Design the upright that holds up one front corner of a sweeper's tipping hopper when the hopper is down.

- It stands on the end of a 60 × 60 mm cross tube, whose top is the datum. It carries another 60 × 60 mm tube, whose underside is 295 mm higher.
- A 40 × 40 mm diagonal brace meets its rear face, centred 45 mm above the datum.
- A thin side cover lies flat on its outer face. Two M6 screws hold the cover, on the post's centreline, 40 and 250 mm up. They're worked from outside only, and often.
- The laden hopper puts 1.8 kN on it, three times that over potholes, and 0.9 kN sideways at the top in bends. The weight comes down on a pad on the upper tube, 127 mm inboard of the post's centreline.

300 a year, outdoors.

The post joins two 60 mm tubes and needs a flat outer face for the cover, so it's the same 60 mm square section: S235 tube with a 3 mm wall, sawn square to 295 mm, welded and painted. All the faces then come flush, and the brace lands within the width of a flat wall.

The pothole load of 5.4 kN on 669 mm² is only 8 MPa. But it comes down 127 mm inboard, so the upper tube also bends the post, with at most 5.4 kN × 127 mm = 686 N·m. On 11,900 mm³ that's 58 MPa, and it governs. The side load adds 0.9 kN × 295 mm = 266 N·m, about 22 MPa at the foot. Even all three together, 88 MPa, stay well under the 235 MPa at which S235 yields.

A 3 mm wall is too thin for a lasting M6 thread, and the inside can't be reached once both ends are welded. So the outer wall has two 9 mm holes, at 40 and 250 mm, for blind rivet nuts set after painting. They go through that wall only.

The model, in build123d:

```python
"""Front post."""

import math
from build123d import *

RIVET_D = 9
TUBE = 60
TUBE_WALL = 3
CROSS_Z = 560
TOP_Z = 915
DECK_Z = CROSS_Z + TUBE
COVER_Z = (660, 870)


def sin(degrees):
    return math.sin(math.radians(degrees))


def tan(degrees):
    return math.tan(math.radians(degrees))


def trace(corners, closed=True):
    """Lines and arcs through corners (point, radius)."""
    stops = []
    for k, (here, radius) in enumerate(corners):
        if not radius or not closed and k in (0, len(corners) - 1):
            stops.append((here, None, here))
            continue
        back, on = (corners[k - 1][0] - here).normalized(), (corners[(k + 1) % len(corners)][0] - here).normalized()
        half = back.get_angle(on) / 2
        stops.append((here + back * radius / tan(half), here + (back + on).normalized() * (radius / sin(half) - radius), here + on * radius / tan(half)))
    edges = []
    for k, (start, middle, end) in enumerate(stops):
        if middle is not None:
            edges.append(Edge.make_three_point_arc(start, middle, end))
        if (closed or k < len(stops) - 1) and (stops[(k + 1) % len(stops)][0] - end).length > 1e-6:
            edges.append(Edge.make_line(end, stops[(k + 1) % len(stops)][0]))
    return Wire(edges)


def outline(corners, plane=Plane.XY, radius=0):
    """A sketch through corners (x, y) or (x, y, radius)."""
    turn = sum(a[0] * b[1] - a[1] * b[0] for a, b in zip(corners, corners[1:] + corners[:1]))
    return plane * Face(trace([(Vector(*c[:2]), c[2] if len(c) > 2 else radius) for c in corners[:: 1 if turn > 0 else -1]]))


def oblong(x0, x1, y0, y1, radius=0, plane=Plane.XY):
    return outline([(x0, y0), (x1, y0), (x1, y1), (x0, y1)], plane, radius)


def centred(size, radius=0, plane=Plane.XY):
    return oblong(-size[0] / 2, size[0] / 2, -size[1] / 2, size[1] / 2, radius, plane)


def plate(sketch, t, mode=Mode.ADD):
    extrude(sketch, t / 2, both=True, mode=mode)


def cut_out(*sketches, depth=4000):
    extrude(list(sketches), depth / 2, both=True, mode=Mode.SUBTRACT)


def holes(d, spots, plane=Plane.XY, depth=4000):
    with Locations([Location(plane) * Pos(*s) for s in spots]):
        Cylinder(d / 2, depth, mode=Mode.SUBTRACT)


def mitre(length, start, end):
    """Saws a section that runs along z; the cuts lean by these angles across y."""
    plate(outline([(-200, -200 * tan(start)), (200, 200 * tan(start)), (200, length + 200 * tan(end)), (-200, length - 200 * tan(end))], Plane.YZ), 400, Mode.INTERSECT)


def box_tube(w, h, wall, length, start=0, end=0):
    extrude(centred((w, h), 1.5 * wall, Plane.XY.offset(-50)), length + 100)
    cut_out(centred((w - 2 * wall, h - 2 * wall), wall / 2), depth=6000)
    mitre(length, start, end)


with BuildPart() as p:
    box_tube(TUBE, TUBE, TUBE_WALL, TOP_Z - DECK_Z)
    holes(RIVET_D, [(0, z - DECK_Z) for z in COVER_Z], Plane.YZ.offset(TUBE / 2), 10)

result = p.part
```
